Design the carriage plate that carries a welding robot along its track. Datum: robot's vertical axis, on the plate's top face; x along the track.

- Robot base, 640 mm square: M20 at (±290, ±190) and (±190, ±290); 16 mm pins at (±298, 0).
- Six risers below, 100 × 70 mm, at x = −880, −265, 265 and y = ±270; each takes four M8 screws from above, 50 mm square.
- Track buffers meet the ends at x = −1,000 and 330.
- Gearbox at (−700, −167.6): its 110 mm nose passes down and shifts ±2 mm in y. Its plate takes M12 on a 180 mm square; its setting block takes M8 at (−723, −32.6) and (−677, −32.6).
- Lubricator stud M10 from below at (−568, −178).
- Covers and brackets screw to the top and to the long edges at y = ±400.

Peak loads: 12,000 N m tipping, 10,000 N from the rack.

A flat plate puts the robot's corners almost directly above four of the risers, so the tipping moment goes down into the rails over a short path. I use 24 mm S235, 1,330 × 800 mm. That gives the M20 threads at least 23 mm of depth.

The blank is laser-cut from 25 mm plate, then milled on both sides, because base and risers need flat seats. The top loses 1 mm, which leaves the 24 mm. Underneath I face only two lanes, 90 mm wide and 1 mm deep, for the 70 mm risers.

Most of the M8 screws lie under the robot's base, so the heads go into 11 mm deep counterbores, 3 mm below the surface. The gearbox hole is 116 mm: 3 mm clear all round, which covers the ±2 mm of adjustment. Pin holes are reamed 0.03 mm under size to grip. Edge threads sit at mid-thickness. Paint protects the rest.

CAD program (CadQuery, mm):

```python
"""Deck. x and y are the brief's; z = 0 is the floor, 280 mm below the plate's top face."""

import math
import cadquery as cq

DECK_TOP = 280  # the base face above the floor
PITCH = {3: 0.5, 4: 0.7, 5: 0.8, 6: 1, 8: 1.25, 10: 1.5, 12: 1.75, 16: 2, 20: 2.5}
TAP_DRILL = {3: 2.5, 4: 3.3, 5: 4.2, 6: 5, 8: 6.8, 10: 8.5, 12: 10.2, 16: 14, 20: 17.5}
CLEARANCE = {3: 3.4, 4: 4.5, 5: 5.5, 6: 6.6, 8: 9, 10: 11, 12: 13.5, 16: 17.5, 20: 22}
COUNTERBORE = {3: 6.5, 4: 8, 5: 10, 6: 11, 8: 15, 10: 18, 12: 20, 16: 26, 20: 33}

FOOT_T = 20
RAIL_Y = 270
BEAM = 120
BAR_Z = FOOT_T + BEAM
BAR_T = 19
RAIL_Z = BAR_Z + BAR_T
BLOCK_TOP = 55
BLOCK_HOLES = 50
RACK_MODULE = 3
TRACK_PINION_TEETH = 25
RACK_PITCH_Y = -205
DECK_FROM, DECK_TO, DECK_HALF, DECK_T = -1000, 330, 400, 24
DECK_UNDER = DECK_TOP - DECK_T
BLOCK_X = (-880, -265, 265)  # four blocks under the base's corners, and two under the drive
LANE_WIDE, LANE_DEEP = 90, 1  # the risers' seats, faced along the deck's underside
BLOCK_SCREW_SEAT = RAIL_Z + BLOCK_TOP + 55
BLOCK_SCREWS = [
    (x + i * BLOCK_HOLES / 2, s * RAIL_Y + j * BLOCK_HOLES / 2)
    for x in BLOCK_X for s in (-1, 1) for i in (-1, 1) for j in (-1, 1)
]
MESH_SET = 0.08
GEARBOX_PLATE_SIZE = 230
GEARBOX_HOLE = 116
GEARBOX_X, GEARBOX_Y = -700, RACK_PITCH_Y + RACK_MODULE * TRACK_PINION_TEETH / 2 - MESH_SET
GEARBOX_PLATE_SCREWS = [(GEARBOX_X + s * 90, GEARBOX_Y + t * 90) for s in (-1, 1) for t in (-1, 1)]
SETTING_BLOCK_SIZE, SETTING_GAP = (70, 20, 25), 10
SETTING_BLOCK_Y = GEARBOX_Y + (GEARBOX_PLATE_SIZE + SETTING_BLOCK_SIZE[1]) / 2 + SETTING_GAP
SETTING_BLOCK_SCREWS = [(GEARBOX_X + s * 23, SETTING_BLOCK_Y) for s in (-1, 1)]
HOOD_T, HOOD_FROM, HOOD_TO, HOOD_FOOT = 2, -330, 150, 28
HOOD_SIDE = (-965, -356)
CABINET_FROM, CABINET_TO = 220, 390
CABINET_SIDE = (-965, -455)


def foot_screws(side, y0, y1, inset):
    feet = side[0] - HOOD_FOOT + 11, side[1] + HOOD_FOOT - 11
    return [(x, y) for x in feet for y in (y0 + inset, y1 - inset)]


HOOD_SCREWS = foot_screws(HOOD_SIDE, HOOD_FROM, HOOD_TO, 40)
CABINET_SCREWS = foot_screws(CABINET_SIDE, CABINET_FROM, CABINET_TO, 17)
APRON_T = 3
APRON_SCREWS = [(x, 0) for x in (-960, -690, -420, -150)]
OILER_X = 95
OILER_SIZE, OILER_T = (350, 140, 55), 2
OILER_SCREWS = [(OILER_X + s * (OILER_SIZE[0] / 2 + 15), 0) for s in (-1, 1)]
PUMP_SIZE = (200, 100, 42)
PUMP_SCREWS = [(OILER_X + s * (PUMP_SIZE[0] / 2 + 12), 0) for s in (-1, 1)]
FELT_TEETH = 18
FELT_STUD = (GEARBOX_X + 14 * math.pi * RACK_MODULE, RACK_PITCH_Y + RACK_MODULE * FELT_TEETH / 2)
CHAIN_X = -985
SHELF_X = CHAIN_X + 74
SHELF_T = 6
SHELVES = (0, 390)  # one bracket takes the chain, and one the hose and the fibre that go on into the base
SHELF_SCREWS = [(0, SHELF_X + s + x) for s in SHELVES for x in (-42, 0, 42)]
BASE_SCREWS = [(s * a, t * b) for a, b in ((290, 190), (190, 290)) for s in (-1, 1) for t in (-1, 1)]
BASE_DOWELS = [(-298, 0), (298, 0)]
BASE_DOWEL_D = 16
DOWEL_UNDER = 0.03
DECK_R = 12


def tapped(plane, points, d, length, grip):
    """The blind holes that these screws go into; plane: the face, with its normal away from the work."""
    deep = math.ceil(length - grip + 1.5 * PITCH[d])
    drill = TAP_DRILL[d]
    drill_deep = deep + math.ceil(2 * PITCH[d])
    tool = (
        cq.Workplane("XZ")
        .polyline([
            (0, -drill_deep - 0.3 * drill),
            (drill / 2, -drill_deep),
            (drill / 2, -deep),
            (d / 2, -deep),
            (d / 2, 0),
            (0, 0),
        ])
        .close()
        .revolve(360, (0, 0, 0), (0, 1, 0))
        .val()
    )
    return cq.Workplane(plane).pushPoints(points).eachpoint(lambda loc: tool.moved(loc), True)


DECK_MID = (DECK_FROM + DECK_TO) / 2
TOP = cq.Plane.named("XY", origin=(0, 0, DECK_TOP))
FRONT = cq.Plane.named("XZ", origin=(0, -DECK_HALF, DECK_TOP - DECK_T / 2))
BACK = cq.Plane.named("ZX", origin=(0, DECK_HALF, DECK_TOP - DECK_T / 2))
UNDER_STUD = cq.Plane(origin=(*FELT_STUD, DECK_UNDER), xDir=(1, 0, 0), normal=(0, 0, -1))

lanes = (
    cq.Workplane("XY", origin=(0, 0, DECK_UNDER))
    .pushPoints([(DECK_MID, -RAIL_Y), (DECK_MID, RAIL_Y)])
    .rect(DECK_TO - DECK_FROM, LANE_WIDE)
    .extrude(LANE_DEEP)
)

deck = (
    cq.Workplane(TOP)
    .moveTo(DECK_MID, 0)
    .rect(DECK_TO - DECK_FROM, 2 * DECK_HALF)
    .extrude(-DECK_T)
    .edges("|Z")
    .fillet(DECK_R)
    .cut(lanes)
)

deck = (
    deck
    .pushPoints([(GEARBOX_X, GEARBOX_Y)]).hole(GEARBOX_HOLE)
    .pushPoints(BASE_DOWELS).hole(BASE_DOWEL_D - DOWEL_UNDER)
    .pushPoints(BLOCK_SCREWS).cboreHole(CLEARANCE[8], COUNTERBORE[8], DECK_TOP - BLOCK_SCREW_SEAT)
    .pushPoints(BASE_SCREWS).hole(20)
    .pushPoints(GEARBOX_PLATE_SCREWS).hole(12)
    .pushPoints(SETTING_BLOCK_SCREWS).hole(8)
)

deck = (
    deck
    .cut(tapped(UNDER_STUD, [(0, 0)], 10, 14, 0))
    .cut(tapped(TOP, HOOD_SCREWS + CABINET_SCREWS, 6, 12, HOOD_T))
    .cut(tapped(FRONT, APRON_SCREWS, 6, 12, APRON_T))
    .cut(tapped(BACK, SHELF_SCREWS, 8, 20, SHELF_T))
    .cut(tapped(FRONT, OILER_SCREWS, 6, 12, OILER_T))
    .cut(tapped(FRONT, PUMP_SCREWS, 6, 16, 4))
)

result = deck
```
